A fan blows cabinet air up through a flat cooler and out of a grille in the roof. Between cooler and roof there is an open slot at each end, where hot air would spill back into the cabinet. Please close it.

The slot is 600 mm long between two steel rails and 60 mm high from the cooler's end tanks to the roof sheet. The tanks' tops are flat, 55 mm wide, with a 30 mm break between two of them that has to be bridged. The roof is lowered onto the cooler afterwards and cannot be reached from inside.

The fan makes 220 Pa at most. The air is at about 60 °C, and cooler and roof both tremble a little. Two slots per machine, 400 pieces a year.

At 220 Pa the whole strip feels at most 220 x 0.6 x 0.06 = 8 N, so strength hardly counts. What counts is that it meets a roof nobody can reach and does not rattle. Foam does both. A bent sheet would need screws and a seal of its own.

The piece is a plain bar, 602 x 64 x 20 mm, cut from 20 mm sheet. It is glued to the tops of the tanks before the roof comes down, and needs no fixing above. Its length fills the space between the rails, and in one piece it spans the 30 mm break.

If the bar were only as high as the slot, nothing would press it to the roof: with the roof 1 mm high, a 1 mm gap would stay open along all 600 mm. So it is cut 4 mm higher than the slot and 2 mm longer than the space between the rails, and roof and rails squeeze the foam. A roof that sits 1 mm high still squeezes it by 3 mm.

At 20 mm thick it stands up by itself while the glue sets. Its place matters at the break, which is open down to the cabinet: in the middle of the tanks' tops, where the machine is drawn with it, the bar leaves a hole of 30 x 17.5 mm there on the hot side. So it must move inward, and be glued with 15 mm of its thickness on the tanks and 5 mm on the solid edge of the cooler's core, which is level with them.

CAD program (CadQuery, mm):

```python
"""Air baffle."""

import cadquery as cq

ROOF_Z = 1400
ROOF_T = 2
LINING_T = 20
COOLER_Z = 1293
CORE_W = 600
CORE_T = 90
RAIL_Z = COOLER_Z - CORE_T / 2
ROOF_SQUEEZE = 4  # the roof presses the foam down by this much
END_SQUEEZE = 1  # and each rail presses it in by this much


def make_air_baffle():
    return cq.Workplane("XY").box(
        CORE_W + 2 * END_SQUEEZE,
        LINING_T,
        ROOF_Z - ROOF_T - RAIL_Z - CORE_T + ROOF_SQUEEZE,
        centered=(True, True, False),
    )


result = make_air_baffle()
```
